Wiring leaves the hollow centre of a robot's base gear and fans out into the shoulder above, which turns ±175°. At that exit it must not rub on sharp metal. Heights count from the gear's output face. A thin steel tube, 13 mm inside, ends there at zero; the shoulder's wall, 7 mm thick, has a reamed 19 mm hole on the same axis; on top of the wall stand eight screw heads, 8.5 mm across and 5 mm high, on a 32 mm circle. The bundle is about 5 mm thick, in a braid, and its plugs, up to 7.2 mm square, must pass through at assembly. Some grease and warmth from the gear are normal. 2,400 a year.

Two edges threaten the wires here: the end of the steel tube and the screw heads. One plastic bell mouth covers both.

Its bore is 12.8 mm, a little smaller than the tube's 13 mm, so the tube's edge lies hidden behind it. A plug 7.2 mm square measures 10.2 mm across its corners and still passes. The guide is 12 mm long, which is the wall plus the height of the heads, so wires that lean outward rest on the guide and not on a screw. The upper mouth is rounded with a 2.5 mm radius.

Acetal is slippery against the braid, doesn't mind grease and turns cleanly from bar. At this number a mould would hardly be worth having for so simple a ring.

The outside is 19.08 mm, pressed into the 19 mm hole with 0.08 mm of interference, and a 0.5 mm chamfer starts it. It needs no glue or screw.

The model, in build123d:

```python
"""J1 guide. A bell mouth in the driven link: it keeps the harness off the sleeve's edge and the heads of the output screws."""

import math
from collections import namedtuple
from dataclasses import dataclass
from build123d import *

SHOULDER_HEIGHT = 332
UPPER_ARM = 260
FOREARM = 278
FORK_GAP = 1.5  # between a cheek's milled inner face and the link's milled hub
SHOULDER_SLOT = 44
SHOULDER_RIM = 64
ARM_SLOT = 46
ARM_RIM = 65
FORE_SLOT = 42.5
FORE_RIM = 58
Gear = namedtuple("Gear", "size flange_d flange_t body_d length pcd bolts m hub_d hub_pcd hub_bolts hub_m hub_wall bore wave_z cup_z cap_t key_l grams")
SIZE_20 = Gear(20, 93, 8, 72, 38, 82, 12, 4, 50, 32, 8, 5, 7, 14, (7, 14, 21), 26, 3, 8, 980)
SIZE_17 = Gear(17, 79, 7, 63, 32, 71, 8, 4, 42, 27, 8, 4, 6, 10, (7, 14, 21), 23, 3, 8, 680)
SIZE_14 = Gear(14, 70, 6, 55, 23, 63, 8, 3, 36, 24, 10, 3, 6, 11, (5, 8.5, 15), 16, 3, 6, 360)
Frame = namedtuple("Frame", "side corner_d pilot_d pcd m flange_t socket_y plate_t slot_x slot_y plug")
FRAME_60 = Frame(60, 78, 50, 70, 4, 6, 19, 4, 37, 20, "Micro-Fit 2x2")
FRAME_40 = Frame(40, 52, 30, 46, 3, 5, 13.5, 3, 27, 9, "Nano-Fit 2x2")
Servo = namedtuple("Servo", "name frame watts length shaft_d shaft_l bore brake grams")  # brake: N m
SERVO = {
    "J1": Servo("J1 servo", FRAME_60, 200, 78, 19, 31, 15, 0, 950),
    "J2": Servo("J2 servo", FRAME_60, 200, 104, 11, 27, 0, 0.7, 1350),
    "J3": Servo("J3 servo", FRAME_40, 100, 106, 8, 25, 0, 0.4, 680),
    "J4": Servo("J4 servo", FRAME_40, 50, 70, 15, 22, 12, 0, 380),
    "J5": Servo("J5 servo", FRAME_40, 50, 70, 8, 24, 0, 0, 400),
    "J6": Servo("J6 servo", FRAME_40, 50, 70, 8, 24, 0, 0, 400),
}
SLEEVE_WALL, GUIDE_WALL, GUIDE_FLARE, GUIDE_PRESS = 0.5, 2.5, 2.5, 0.08
Bearing = namedtuple("Bearing", "code bore outside width")
B688, B698, B6805, B6807 = Bearing(688, 8, 16, 5), Bearing(698, 8, 19, 6), Bearing(6805, 25, 37, 7), Bearing(6807, 35, 47, 7)
BELT_PITCH = 3
FLIP = Rot(180, 0, 0)


def left(x, y, z, toward=0):
    """A place that faces the robot's left, with its x axis at that angle above forward."""
    return Plane((x, y, z), (math.cos(math.radians(toward)), 0, math.sin(math.radians(toward))), (0, 1, 0)).location


def ring_of(at, pcd, count, start=0):
    return [at * Rot(0, 0, start + 360 * k / count) * Pos(pcd / 2, 0) for k in range(count)]


@dataclass(frozen=True)
class Fork:
    """A belt-driven joint between two cheeks, in the frame of the link that carries them."""
    name: str
    gear: Gear
    centre: tuple
    toward: float  # direction of the motor
    turn: float  # of the motor about its own axis
    slot: float  # inner face of a cheek
    seat: float  # under the reducer's flange and the stub's
    motor_seat: float
    rim: float
    teeth: tuple  # motor, reducer
    belt: int
    belt_w: int
    input_bearing: Bearing
    idle_bearing: Bearing
    gauge_r: float
    cover: str

    @property
    def frame(self):
        return SERVO[self.name].frame

    @property
    def span(self):
        return (self.belt - BELT_PITCH * sum(self.teeth) / 2) / 2

    @property
    def hub(self):
        return self.slot - FORK_GAP

    @property
    def output(self):
        return self.seat + self.gear.flange_t - self.gear.length

    def axis(self, y):
        return left(self.centre[0], y, self.centre[1], self.toward)

    def motor(self, y):
        return self.axis(y) * Pos(self.span, 0) * Rot(0, 0, self.turn)

    def plate_bolts(self, y):
        return [self.motor(y) * Pos(i * self.frame.slot_x, k * self.frame.slot_y) for i in (1, -1) for k in (1, -1)]

    def tie_foot(self, y):
        """Beside the motor in the right cheek; x points to where the harness comes through."""
        return self.motor(-y) * Pos(self.frame.slot_x, self.frame.slot_y) * Rot(0, 0, -90)

    def stub_bolts(self, y):
        return ring_of(self.axis(-y) * FLIP, stub_pcd(self.idle_bearing), 4)

    def gauge(self, y, centre=None):
        """The hole for the gauge pin, opposite the motor on the right side."""
        x, z = centre or self.centre
        return left(x, -y, z, self.toward) * Pos(-self.gauge_r, 0) * FLIP


def stub_pcd(bearing):
    return bearing.outside + 10


J2 = Fork("J2", SIZE_20, (0, SHOULDER_HEIGHT), -90, -90, SHOULDER_SLOT, 51, 51, SHOULDER_RIM, (25, 25), 315, 9, B698, B6807, 0, "shoulder")
J3 = Fork("J3", SIZE_17, (0, UPPER_ARM), -98.2, 45, ARM_SLOT, 53, 53, ARM_RIM, (20, 25), 381, 9, B698, B6807, 37, "arm")
J5 = Fork("J5", SIZE_14, (FOREARM, 0), 180, 45, FORE_SLOT, 48, 46, FORE_RIM, (20, 20), 264, 6, B688, B6805, 31.5, "forearm")
GEAR = {"J1": SIZE_20, "J2": J2.gear, "J3": J3.gear, "J4": SIZE_14, "J5": J5.gear, "J6": SIZE_14}


def path(corners):
    """Edges in the XY plane through corners (x, y) or (x, y, radius)."""
    points, edges = [Vector(*c[:2]) for c in corners], []
    here = points[0]
    for before, corner, after, given in zip(points, points[1:], points[2:] + [None], corners[1:]):
        start = end = corner
        if len(given) > 2:
            a, b = (before - corner).normalized(), (after - corner).normalized()
            half = math.radians(a.get_angle(b)) / 2
            start, end = (corner + way * (given[2] / math.tan(half)) for way in (a, b))
        edges.append(Edge.make_line(here, start))
        if len(given) > 2:
            edges.append(Edge.make_three_point_arc(start, corner + (a + b).normalized() * (given[2] / math.sin(half) - given[2]), end))
        here = end
    return edges


LEAD_IN = 0.5


def half_section(profile):
    outside, inside = profile
    return Plane.XZ * Face(Wire(path([*outside, *inside[::-1], outside[0]])))


def guide_profile(joint):
    gear = GEAR[joint]
    r, bore, top = (gear.bore + GUIDE_PRESS) / 2 + GUIDE_WALL, gear.bore / 2 - SLEEVE_WALL - 0.1, gear.hub_wall + gear.hub_m
    return [(r - LEAD_IN, 0), (r, LEAD_IN), (r, top)], [(bore + 0.2, 0), (bore, 0.2), (bore, top, GUIDE_FLARE)]


joint = "J1"

with BuildPart() as guide:
    revolve(half_section(guide_profile(joint)), Axis.Z)

result = guide.part
```
